Four of these carry the propellers of a toy quadcopter, so we need 400,000 a year. The shaft turns at up to 7,600 rpm with 8.8 N mm, lifts 0.8 N, and gets knocked sideways when the craft falls. It works outdoors in damp grass.

From its lower end: a plastic gear is pressed on over the first 4.5 mm. Two ball bearings of 3 mm bore follow, at 4.5 to 7.5 mm and at 24.2 to 27.2 mm. Both are slid on from the upper end. The propeller's hub begins at 27.5 mm and rests on the shaft's top at 36 mm. Its bore is 3 mm, with a flat 1.2 mm from the axis over the top 6.5 mm. An M1.6 × 5 screw holds it from above, through a hub floor 1.4 mm thick. Users change propellers themselves.

Both bearings have the same bore and go on from the upper end, so the shaft keeps one diameter, 3 mm, over its whole 36 mm. The gear and the bearings locate it, and it needs no shoulder. Its lowest 4 mm are knurled to grip the gear; the model shows them plain, so the drawing must call for the knurl. Damp grass calls for stainless steel, and 304 wire can be straightened and cut to length at this volume, then ground for the bearings.

The propeller's flat is milled 1.2 mm from the axis over the top 7 mm. That is 0.5 mm more than the hub uses, so the hub reaches its seat, and it still stops 1.8 mm short of the upper bearing.

Past the hub's floor the screw has 3.6 mm left to engage. The M1.6 thread is 5 mm deep in a hole of 6.5 mm, so the screw clamps before it bottoms and the tap has room. Beside the flat only 0.4 mm of wall is left round the thread, so it is tapped before the flat is milled. Both ends have 0.3 mm chamfers to lead on the gear, bearings and hub.

The model, in CadQuery:

```python
"""Rotor shaft."""

import cadquery as cq

SHAFT_D = 3
SHAFT_L = 36
SHAFT_CHAMFER = 0.3
SHAFT_FLAT = 1.2
SHAFT_FLAT_L = 7
PROP_THREAD, PROP_PITCH, PROP_THREAD_L, PROP_DRILL_L = 1.6, 0.35, 5, 6.5

shaft = cq.Workplane("XY").circle(SHAFT_D / 2).extrude(SHAFT_L).faces("<Z or >Z").edges().chamfer(SHAFT_CHAMFER)

# the flat that drives the propeller
flat = (
    cq.Workplane("XY", origin=(0, SHAFT_FLAT + 1, SHAFT_L))
    .rect(SHAFT_D, 2)
    .extrude(-SHAFT_FLAT_L)
)
top = cq.Workplane("XY", origin=(0, 0, SHAFT_L))
thread = top.circle(PROP_THREAD / 2).extrude(-PROP_THREAD_L)
drill = top.circle((PROP_THREAD - PROP_PITCH) / 2).extrude(-PROP_DRILL_L)

result = shaft.cut(flat).cut(thread).cut(drill)
```
